This section of a 70 mm square servo motor's body holds the wound stator, sheds its heat and passes 1.5 N m peak torque, and the 4.5 N m of the holding brake behind it, to the mounting flange; 5,000 are needed a year. Behind its front face it takes the flange's Ø58.94 spigot, 5.5 long, and four M4 screws on Ø70 at 30° and every 90°, which reach 7.6 in; a steel stack of Ø60 (+0.022/−0.06) from 19.5 to 45, with a Ø3 x 8 dowel half sunk in its rim at the rear end, at radius 29.8 and 0°; and at 56 the next section's Ø63.94 spigot, 5.5 long, whose four M4 screws on Ø84 at 45° reach 9.3 in. Both spigots carry O-rings, M5 mounting screws with Ø8.5 heads enter the flange from behind on Ø75 at 45°, and the stator, later potted in epoxy, may reach 125 °C.

Heat flow and one constant outline over 56 mm point to an aluminium extrusion, 6063-T6, sawn and bored. I shrink it over the stack at 160 °C. The seat is Ø59.91, so a nominal stack is 0.09 tight cold and 0.09 − 60 × 0.0000115 × 105 = 0.02 tight at 125 °C. The smallest stacks come loose when hot; the dowel, in a 3.1 wide keyway, and the resin then hold them.

A step down to Ø59 stops the stack at 19.5. Both mouths open at 20° over 1.8 mm, so the O-rings slide in uncut.

Each front corner is scooped out at R9 for 41 mm. That clears an M5 head by 0.25 and still leaves 3 mm of wall to the stator seat. The 15 mm ears behind the scoops are tapped M4 for the rear screws. Each flank also has two shallow vee grooves, which the die gives.

The model, in FreeCAD:

```python
"""Stator housing."""

from math import cos, radians, sin, tan

import FreeCAD as App
import Part
from FreeCAD import Vector

FRAME, CORNER_R, EDGE_BREAK = 70, 6, 0.3
FLANGE_T = 9
STATOR_HOUSING_L = 56
LEAD_IN = 0.4
FRONT_SPIGOT_D = 59
SPIGOT_D = 64
RECESS_DEPTH = 5.8
SEAL_LEAD_L, SEAL_LEAD_ANGLE = 1.8, 20  # ISO 3601-2 lead-in; its mouth is 0.6 larger than the fitted ring
FLANGE_SCREW_PCD = 70
FLANGE_SCREW_ANGLE = 30
FLANGE_TAP_DEPTH = 10
TIE_PCD, RELIEF_R, RELIEF_END = 84, 9, 50
FLUTE_W, FLUTE_DEPTH, FLUTE_OFFSET, FLUTE_R = 7, 2.4, 11.4, 1.5
STATOR_SEAT_D = 59.91  # shrunk over the stack at 160 C; still 0.02 tight at 125 C
STATOR_KEY_R, STATOR_KEYWAY_W = 29.8, 3.1  # a dowel that lies half in the stack and half in the housing
DOWEL_L = 8
SHEETS = 51
SHEET_T = 0.5
STACK_AT = 28.5
STACK_L = SHEETS * SHEET_T
STACK_END = STACK_AT + STACK_L
STATOR_KEY_AT = STACK_END - DOWEL_L
TAP_DRILL_OF = {2.5: 2.05, 3: 2.5, 4: 3.3}
PITCH_OF = {2.5: 0.45, 3: 0.5, 4: 0.7}


def polar(r, angle):
    return r * cos(radians(angle)), r * sin(radians(angle))


def circle_of(pcd, count, first=0):
    return [polar(pcd / 2, first + k * 360 / count) for k in range(count)]


def lean(depth, angle):
    return depth * tan(radians(angle))


SEAL_LEAD = lean(SEAL_LEAD_L, SEAL_LEAD_ANGLE)
FLANGE_SCREWS = circle_of(FLANGE_SCREW_PCD, 4, FLANGE_SCREW_ANGLE)
TIE_SCREWS = circle_of(TIE_PCD, 4, 45)


def section(*corners):
    """The half section (radius, z) of a round piece."""
    points = [Vector(r, 0, z) for r, z in corners]
    return Part.Face(Part.makePolygon(points + points[:1]))


def recess(face, way):
    """The bore that takes a spigot, from the O-ring's lead-in to its floor."""
    r = SPIGOT_D / 2
    return [(r + SEAL_LEAD, face), (r, face + way * SEAL_LEAD_L), (r, face + way * RECESS_DEPTH)]


def drill_past(d):
    return 3 * PITCH_OF[d]


def tapped_hole(d, depth):
    """A blind thread from z = 0 downward, with its tap drill running on to a point."""
    r, floor = TAP_DRILL_OF[d] / 2, -depth - drill_past(d)
    profile = section((0, 0), (d / 2, 0), (d / 2, -depth), (r, -depth), (r, floor), (0, floor - r * tan(radians(20))))
    return profile.revolve(Vector(0, 0, 0), Vector(0, 0, 1), 360)


def flute(side, row):
    """One vee groove in a flank of the stator housing."""
    y = row * FLUTE_OFFSET
    root = FRAME / 2 - FLUTE_DEPTH
    points = [Vector(side * FRAME / 2, y - FLUTE_W / 2, 0), Vector(side * root, y, 0), Vector(side * FRAME / 2, y + FLUTE_W / 2, 0)]
    vee = Part.Face(Part.makePolygon(points + points[:1])).extrude(Vector(0, 0, STATOR_HOUSING_L))
    return vee.makeFillet(FLUTE_R, [e for e in vee.Edges if abs(e.CenterOfMass.x) < root + 0.01])


STATOR_BORES = [*recess(STATOR_HOUSING_L, -1), (STATOR_SEAT_D / 2 + LEAD_IN, STATOR_HOUSING_L - RECESS_DEPTH),
                (STATOR_SEAT_D / 2, STATOR_HOUSING_L - RECESS_DEPTH - LEAD_IN), (STATOR_SEAT_D / 2, STACK_AT - FLANGE_T),
                (FRONT_SPIGOT_D / 2, STACK_AT - FLANGE_T), (FRONT_SPIGOT_D / 2, SEAL_LEAD_L), (FRONT_SPIGOT_D / 2 + SEAL_LEAD, 0)]
STATOR_KEYWAY_FLOOR = STATOR_KEY_AT - FLANGE_T - 0.5

housing = Part.makeBox(FRAME, FRAME, STATOR_HOUSING_L, Vector(-FRAME / 2, -FRAME / 2, 0))
housing = housing.makeFillet(CORNER_R, [e for e in housing.Edges if e.BoundBox.ZLength > 1])
housing = housing.makeChamfer(EDGE_BREAK, [e for e in housing.Edges if e.BoundBox.ZLength < 0.01])

for side in (1, -1):
    for row in (1, -1):
        housing = housing.cut(flute(side, row))

bores = section((0, 0), (0, STATOR_HOUSING_L), *STATOR_BORES).revolve(Vector(0, 0, 0), Vector(0, 0, 1), 360)
housing = housing.cut(bores)
housing = housing.cut(Part.makeCylinder(STATOR_KEYWAY_W / 2, STATOR_HOUSING_L, Vector(STATOR_KEY_R, 0, STATOR_KEYWAY_FLOOR)))

for x, y in TIE_SCREWS:
    housing = housing.cut(Part.makeCylinder(RELIEF_R, RELIEF_END - FLANGE_T, Vector(x, y, 0)))
    housing = housing.cut(Part.makeCylinder(4 / 2, STATOR_HOUSING_L, Vector(x, y, 0)))

for x, y in FLANGE_SCREWS:
    place = App.Placement(Vector(x, y, 0), App.Rotation(Vector(1, 0, 0), 180))
    housing = housing.cut(tapped_hole(4, FLANGE_TAP_DEPTH).transformed(place.toMatrix()))

result = housing.removeSplitter()
Part.show(result)
```
